- Closes the undriven end of a dry barrel under water, supports one cheek of a tilting yoke and holds the circuit boards inside.
- All positions are from the barrel's end face.
- Barrel: Ø126 outside, Ø104 H8 bore 30 mm deep and too narrow for the boards beyond, eight M6 threads on a 116 mm circle, one Ø3 dowel on the same circle, midway between two threads and 2.5 mm proud. An M8 test plug in its side can vent it.
- Cheek: inner face 28 mm outward. A plastic thrust washer, 0.9 mm thick, lies between it and the cap. Its plastic bush, Ø18 H8 × 15 mm, starts at that face. Pressing in closes the bush by 0.15 mm and water by another 0.04. A cover closes the bush's outer end, 43 mm outward.
- Boards: three, Ø88, in a stack 35 mm deep, on M3 spacers at ±35 and ±15 mm from the axis.
- The cheek swings ±90° and loads the bush with up to 400 N.
- Outside pressure 10 MPa; the inside stays dry.
- Opened at every electrical repair, by hand tools. Quantity: 100 a year.

A separate pin would need a joint or a seal through the pressure wall. I therefore turn trunnion and cap as one piece of 6061-T6, hard anodised.

The trunnion is Ø17.65 h8. Of its 0.35 mm of play, pressing takes 0.15, its own coating 0.04 and swelling 0.04, which leaves 0.12 mm wet. At 15.5 mm long it nearly fills the bush and stays clear of the cover. The 400 N acts 8.5 mm out and gives only 6 MPa at the root.

The end wall is 17 mm thick. As a simply supported disc it sees 1.24 × 10 × (52/17)² = 116 MPa, and I estimate 126 at its worst point, about half the yield. The spacer threads are blind, so nothing pierces it.

The spigot carries two O-rings and is hollowed to Ø92 for the boards. Two M5 jacking threads open the cap. A leak at depth can leave pressure inside, and each bar pushes the cap outward with 850 N, so the barrel's test plug must be slackened before the cap's screws. The flange's rim is laser-marked "SLACKEN TEST PLUG FIRST", where whoever opens the cap sees it.

The dowel's hole is drilled to Ø3.3. Reamed to Ø3.00, it would close to 2.96 under the coating, and the cap would not slip over its Ø3 dowel. At Ø3.3 it leaves 0.26 mm of play once coated, which is enough, as the dowel only clocks the cap.

The model, in CadQuery:

```python
"""Idle cap. Z runs inward from the boss's outer face, where the trunnion begins; the barrel's end face is at z = 27."""

import math
import cadquery as cq

BARREL_D = 126
CAP_BOSS_D, CAP_BOSS_L, CAP_FLANGE_T, CAP_PCD = 105, 19, 8, 116
LEAD_IN = 0.5  # chamfer on bores, spigots and rims
SPIGOT_PLAY = 0.04
COAT_GROWTH = 0.04  # what hard anodising adds to a diameter: seal seats, spigots and pilots are wet, so they are coated too
CAP_PLAY = SPIGOT_PLAY + 2 * COAT_GROWTH
BARREL_BORE = 104
CAP_SPIGOT_L, CAP_HOLLOW_D, IDLE_WALL = 14, 92, 17
CAP_GROOVE_D = 100
CAP_GROOVE_W = 3.3
CAP_GROOVES = (30, 35.5)
TRUNNION_D = 18
TRUNNION_L = 15.5
TRUNNION_PLAY = 0.35
DOWEL_D = 3
DOWEL_PLAY = 0.3  # on diameter; the coating takes 0.04 of it
SPACER_X = 35
SPACER_Y = 15
CAP_SEAT, CAP_L = CAP_BOSS_L + CAP_FLANGE_T, CAP_BOSS_L + CAP_FLANGE_T + CAP_SPIGOT_L
COARSE = {2: 0.4, 2.5: 0.45, 3: 0.5, 4: 0.7, 5: 0.8, 6: 1}
CLEARANCE = {2: 2.4, 2.5: 2.9, 3: 3.4, 4: 4.5, 5: 5.5, 6: 6.6}
DRILL_POINT = 140


def drill(d, depth):
    """A blind drilled hole with its mouth at the origin, running down."""
    r = d / 2
    tip = r / math.tan(math.radians(DRILL_POINT / 2))
    return (
        cq.Workplane("XZ")
        .polyline([(0, 0), (r, 0), (r, -depth), (0, -depth - tip)])
        .close()
        .revolve(360, (0, 0, 0), (0, 1, 0))
        .val()
    )


def land(d, z0, z1, below=0, above=0):
    """An outside diameter from z0 to z1, with a chamfer at either end."""
    return [*[(d - 2 * below, z0)] * bool(below), (d, z0 + below), (d, z1 - above), *[(d - 2 * above, z1)] * bool(above)]


CAP_DOWEL_ANGLE = 22.5
CAP_OUTSIDE = [*land(CAP_BOSS_D, 0, CAP_BOSS_L, below=1), *land(BARREL_D, CAP_BOSS_L, CAP_SEAT, 0.3, 0.2), *land(BARREL_BORE - CAP_PLAY, CAP_SEAT, CAP_L, above=LEAD_IN)]
CAP_HOLLOW_R = 2
CAP_MOUTH = [(CAP_HOLLOW_D, CAP_L - LEAD_IN), (CAP_HOLLOW_D + 2 * LEAD_IN, CAP_L)]
IDLE_CAP = [
    (0, -TRUNNION_L),
    *land(TRUNNION_D - TRUNNION_PLAY, -TRUNNION_L, 0, below=1),
    *CAP_OUTSIDE,
    *reversed(CAP_MOUTH),
    (CAP_HOLLOW_D, IDLE_WALL),
    (0, IDLE_WALL),
]
SPACER_SPOTS = [(sx * SPACER_X, sy * SPACER_Y) for sx in (-1, 1) for sy in (-1, 1)]

cap = (
    cq.Workplane("XZ")
    .polyline([(d / 2, z) for d, z in IDLE_CAP])
    .close()
    .revolve(360, (0, 0, 0), (0, 1, 0))
    .edges()
    .filter(lambda e: e.geomType() == "CIRCLE" and abs(e.Center().z - IDLE_WALL) < 0.01)
    .fillet(CAP_HOLLOW_R)
)

for z in CAP_GROOVES:
    cap = cap.cut(
        cq.Workplane("XY", origin=(0, 0, z))
        .circle(BARREL_BORE / 2)
        .circle(CAP_GROOVE_D / 2)
        .extrude(CAP_GROOVE_W)
    )

# cap screws
cap = cap.cut(
    cq.Workplane("XY", origin=(0, 0, CAP_SEAT))
    .polarArray(CAP_PCD / 2, 0, 360, 8)
    .circle(CLEARANCE[6] / 2)
    .extrude(-CAP_FLANGE_T)
)

# cap dowel
dowel_hole = drill(DOWEL_D + DOWEL_PLAY, 3)
cap = cap.cut(
    cq.Workplane("XY", origin=(0, 0, CAP_SEAT))
    .polarArray(CAP_PCD / 2, CAP_DOWEL_ANGLE, 360, 1)
    .eachpoint(lambda loc: dowel_hole.moved(loc), True)
)

# jacking threads: two screws draw the cap off its O-rings
cap = cap.cut(
    cq.Workplane("XY", origin=(0, 0, CAP_SEAT))
    .polarArray(CAP_PCD / 2, -CAP_DOWEL_ANGLE, 360, 2)
    .circle(5 / 2)
    .extrude(-CAP_FLANGE_T)
)

# board spacers: tapping drill, then the thread
spacer_hole = drill(3 - COARSE[3], 7 + 2 * COARSE[3])
cap = cap.cut(
    cq.Workplane("XY", origin=(0, 0, IDLE_WALL))
    .pushPoints(SPACER_SPOTS)
    .eachpoint(lambda loc: spacer_hole.moved(loc), True)
)
cap = cap.cut(
    cq.Workplane("XY", origin=(0, 0, IDLE_WALL))
    .pushPoints(SPACER_SPOTS)
    .circle(3 / 2)
    .extrude(-7)
)

result = cap
```
